Outside a backpack's side plate a small drum winds a 2 mm rope, which may go slack at any stride. The guard keeps it in its groove and keeps fingers out. Datum: drum axis at the plate's outer face; x across, y up, z outward.

- Drum: 17.4 mm over its lands; the rope's outside runs at 10 mm radius.
- The rope leaves straight down at x = -9, z = 12 to 17, into a fixed mouth at y = -48 that may be screwed up a little.
- A bearing plate closes the space at z = 22.
- M4 threads at x = ±14.85, y = 14.85. Below them, at y = -14.85, sit screw heads 7.6 mm wide and 2.2 mm high.
- The rope's 5 mm knot is pushed out sideways along x at z = 3.5, on either side, with the guard in place.
- Wear on the rope must be visible.
- The guard goes on after the rope.
- 24 a year.

Since the rope must be inspected in place, the guard is printed in clear resin.

A full sleeve of 10.4 mm inside radius surrounds the drum. That leaves 0.4 mm over the rope, and 1.7 mm over the lands, less than the rope's 2 mm, so a slack turn can't climb out of its groove. The sleeve is 21.5 mm long and clears the bearing plate by 0.5 mm.

Slack has to go somewhere, so it is pushed down a chute with a 2.8 mm slot. The chute ends 2.5 mm above the mouth, which leaves room for adjustment. It is open toward the side plate, so the guard slides on over a rope that is already wound.

Two opposite windows, 6 mm wide, pass the knot but no finger. A 3 mm foot reaches the two upper threads, and a pocket in the chute's base clears the screw head beside it. Walls are 2 mm.

The part in build123d (millimetres):

```python
"""Rope guard."""

from functools import cache
from math import acos, atan2, cos, hypot, radians, sin
from build123d import *

CLEAR = {2: 2.4, 3: 3.4, 4: 4.5, 5: 5.5}  # ISO 273 clearance holes
PRINT_WALL = 2
DRUM_L = 20
DRUM_STEP = 1
ROPE_R = 9
ROPE_ANCHOR = 3.5
DRUM_GAP = DRUM_L + 2 * DRUM_STEP
BLOCK_CIRCLE = 42
OUTRIGGER_LOW = -64
LOW_FOOT = (48, 16)
GUARD_R, GUARD_FOOT, CHUTE_GAP = 10.4, 3, 2.5  # the chute ends this far above the ferrule, which may be screwed in
KNOT_WINDOW = 6  # passes the knot and no finger
LOW = (Align.CENTER, Align.CENTER, Align.MIN)
CUT = Mode.SUBTRACT


def ring_of(diameter, count, start=45):
    return [(diameter / 2 * cos(radians(start + 360 * k / count)), diameter / 2 * sin(radians(start + 360 * k / count))) for k in range(count)]


def wrapped(*circles):
    """The outline of a band drawn anticlockwise round circles (x, y, r); a negative r is a hollow."""
    spans = []
    for (ax, ay, ar), (bx, by, br) in zip(circles, circles[1:] + circles[:1]):
        out = atan2(by - ay, bx - ax) - acos((ar - br) / hypot(bx - ax, by - ay))
        spans.append(((ax + ar * cos(out), ay + ar * sin(out)), (bx + br * cos(out), by + br * sin(out))))
    with BuildSketch() as outline:
        with BuildLine():
            for (start, end), (onward, _) in zip(spans, spans[1:] + spans[:1]):
                span = Line(start, end)
                TangentArc(end, onward, tangent=span % 1)
        make_face()
    return outline.sketch


def holes(diameter, points, plane=Plane.XY):
    """A sketch of equal round holes."""
    with BuildSketch(plane) as sketch:
        with Locations(*points):
            Circle(diameter / 2)
    return sketch.sketch


BLOCK_SCREWS = ring_of(BLOCK_CIRCLE, 4)


@cache
def make_rope_guard():
    """A clear sleeve all round the drum, 1.7 mm over its lands: a slack rope can't leave its groove, and is pushed out through the chute, which shields it down to the ferrule."""
    x, y = BLOCK_SCREWS[0]
    high, slot, chute = DRUM_GAP - 0.5, 2 * (GUARD_R - ROPE_R), -OUTRIGGER_LOW - LOW_FOOT[1] - CHUTE_GAP
    with BuildPart() as guard:
        with BuildSketch():
            add(wrapped((x, y, 5), (-x, y, 5), (-8, 8, 2), (8, 8, 2)))
        extrude(amount=GUARD_FOOT)
        with BuildSketch():
            Circle(GUARD_R + PRINT_WALL)
            with Locations((-ROPE_R, 0)):
                Rectangle(slot + 2 * PRINT_WALL, chute, align=(Align.CENTER, Align.MAX))
        extrude(amount=high)
        Cylinder(GUARD_R, high, align=LOW, mode=CUT)
        with Locations((-ROPE_R, 0)):  # open toward the side plate, so the guard goes on over the rope
            Box(slot, chute, high - PRINT_WALL, align=(Align.CENTER, Align.MAX, Align.MIN), mode=CUT)
        with Locations(BLOCK_SCREWS[2]):  # clears a screw's head
            Box(10, 10, GUARD_FOOT, align=LOW, mode=CUT)
        with BuildSketch(Plane.YZ):  # a window at each end of the drum's cross hole, so that the rope is renewed with the guard in place
            SlotCenterPoint((0, 0), (0, ROPE_ANCHOR), KNOT_WINDOW)
        extrude(amount=2 * GUARD_R, both=True, mode=CUT)
        extrude(holes(CLEAR[4], BLOCK_SCREWS[:2]), amount=GUARD_FOOT, mode=CUT)
    return guard.part


result = make_rope_guard()
```
